Two drawers of a delivery robot lock against the rear wall of their cabinet. Datum: middle of the cabinet, its floor, and the rear uprights' screw line; mm.
- Side walls: inner faces 139 from the middle. M4 screws pass through them into the uprights at heights 220 and 457.
- Top deck: its underside at height 530.
- Slides: 35 tall, between 126 and 139 from the middle, centred at heights 88 and 325, reaching 61 behind the screw line.
- Locks: mounted on a plane 52.3 behind the screw line, M4 at 94 right, 18 above and below heights 112 and 349. There a drawer tongue 18 tall passes back, its outer face 126 right.
- With the power off, a 10 mm rod must reach each drawer's back plate: 118 to each side, heights 66 to 266 and 303 to 503.
- An 18 mm cable bundle climbs the middle, held by clips for 4.8 holes.
- Load: 100 N on a locked drawer.
- 1,000 needed yearly.

The slides run past the wall's plane, so the wall cannot simply fill the cabinet. I make the plate 246 mm wide, which leaves 3 mm to the slides on each side. Only at the two screw heights does it widen, into ears 60 mm tall. Their flanges turn forward 62 mm along the side walls and reach the uprights' screws.

Laser-cut and bent 2.28 mm aluminium does this in one part. The screws go through flange and side wall together, so the wall also ties the two sides.

Each lock has two 5.4 mm holes for press nuts. Beside it a notch 24 mm tall cuts 3 mm into the edge, which gives the drawer's tongue 3 mm above and below. A 12 mm hole for the emergency rod lies 30 mm left of the middle, level with the middle of each drawer's back plate. Two 4.8 mm holes on the centre line hold the cable clips.

The part in CadQuery (millimetres):

```python
"""Back wall. x runs to the left from the middle; y runs up from the ground, which is 299.9 below the cabinet's floor; z runs forward from the wall's rear face, which is 52.3 behind the uprights' screw line."""

import cadquery as cq

STEEL_PLATE = 4.76
THICK = 3.04
SHEET = 2.28
BAR = 19.05
M4_CLEAR = 4.5
PRESS_NUTS = {3: (4.2, 6.3, 1.5), 4: (5.4, 7.9, 2), 6: (8.7, 11, 4)}  # thread: hole, body, height
CLIP_HOLE = 4.8
CASTOR_H = 70
PLATE_Z = CASTOR_H + BAR
PLATE_TOP = PLATE_Z + STEEL_PLATE
POST_L = 185
DECK_Z = PLATE_TOP + POST_L
DECK_TOP = DECK_Z + THICK
SPACER_L = 15
TRUNK_CLIP_Z = (450, 690)
FLOOR_Z = DECK_TOP + SPACER_L
FLOOR_TOP = FLOOR_Z + THICK
UPRIGHT_L, UPRIGHT_YS, UPRIGHT_TAP_Z = 530, (-45, 100), (335, 520, 572, 757)
WALL_X = 139
WALL_BACK = 150
DRAWER_ZS = (366, 603)
SLIDE_DEEP = 12.7 + 0.3  # the slides take a side space of 12.7 to 13.5
TRAY_X = WALL_X - SLIDE_DEEP
LOCK_X = -120
LOCK_UP = 46
LOCK_CASE = (52, 26, 16)
LOCK_PITCH = 36
TONGUE_H = 18
PUSH_X, PUSH_UP, PUSH_D = 30, 100, 12  # with no power and the rear shell unscrewed, one hand pulls the bolt's knob and a rod pushes the drawer open against its clutch
SIDES = (-1, 1)


def flange(at, width, height, t):
    """A flange bent up from a plate on z = 0. at: the middle of its outer face."""
    x, y = at
    return (
        cq.Workplane("XZ", origin=(x, y, 0))
        .moveTo(-3 * t, 0)
        .lineTo(-2 * t, 0)
        .tangentArcPoint((2 * t, 2 * t))
        .lineTo(0, height)
        .lineTo(-t, height)
        .lineTo(-t, 2 * t)
        .tangentArcPoint((-t, -t))
        .lineTo(-3 * t, t)
        .close()
        .extrude(width / 2, both=True)
    )


NUT_HOLE = PRESS_NUTS[4][0]
BACK_OUT = WALL_BACK + SHEET
BACK_SCREW_Z = UPRIGHT_TAP_Z[1::2]
LOCK_SCREWS = [(-LOCK_CASE[0] / 2, s * LOCK_PITCH / 2) for s in SIDES]

ear, reach = 60, BACK_OUT - UPRIGHT_YS[1]

# the drawers' tongues pass here
tongues = (
    cq.Workplane("XY")
    .pushPoints([(-TRAY_X, z + LOCK_UP) for z in DRAWER_ZS])
    .rect(2 * (TRAY_X + LOCK_X), TONGUE_H + 6)
    .extrude(SHEET)
    .edges("|Z")
    .fillet(2)
)

wall = (
    cq.Workplane("XY")
    .moveTo(0, FLOOR_TOP + UPRIGHT_L / 2 + 15)
    .rect(2 * TRAY_X - 6, UPRIGHT_L - 38)
    .extrude(SHEET)
    .edges("|Z")
    .fillet(4)
    .pushPoints([(0, z) for z in BACK_SCREW_Z])
    .rect(2 * WALL_X - 4 * SHEET, ear)
    .extrude(SHEET)
    .pushPoints([(0, z) for z in TRUNK_CLIP_Z])
    .circle(CLIP_HOLE / 2)
    .cutBlind(SHEET)
    .pushPoints([(PUSH_X, z + PUSH_UP) for z in DRAWER_ZS])
    .circle(PUSH_D / 2)
    .cutBlind(SHEET)
    .pushPoints([(LOCK_X - u, z + LOCK_UP + v) for z in DRAWER_ZS for u, v in LOCK_SCREWS])
    .circle(NUT_HOLE / 2)
    .cutBlind(SHEET)
    .cut(tongues)
)

for z in BACK_SCREW_Z:
    side = flange((WALL_X, z), ear, reach + 10, SHEET)
    wall = wall.union(side).union(side.mirror("YZ"))

screws = (
    cq.Workplane("YZ")
    .pushPoints([(z, reach) for z in BACK_SCREW_Z])
    .circle(M4_CLEAR / 2)
    .extrude(WALL_X, both=True)
)

result = wall.cut(screws)
```
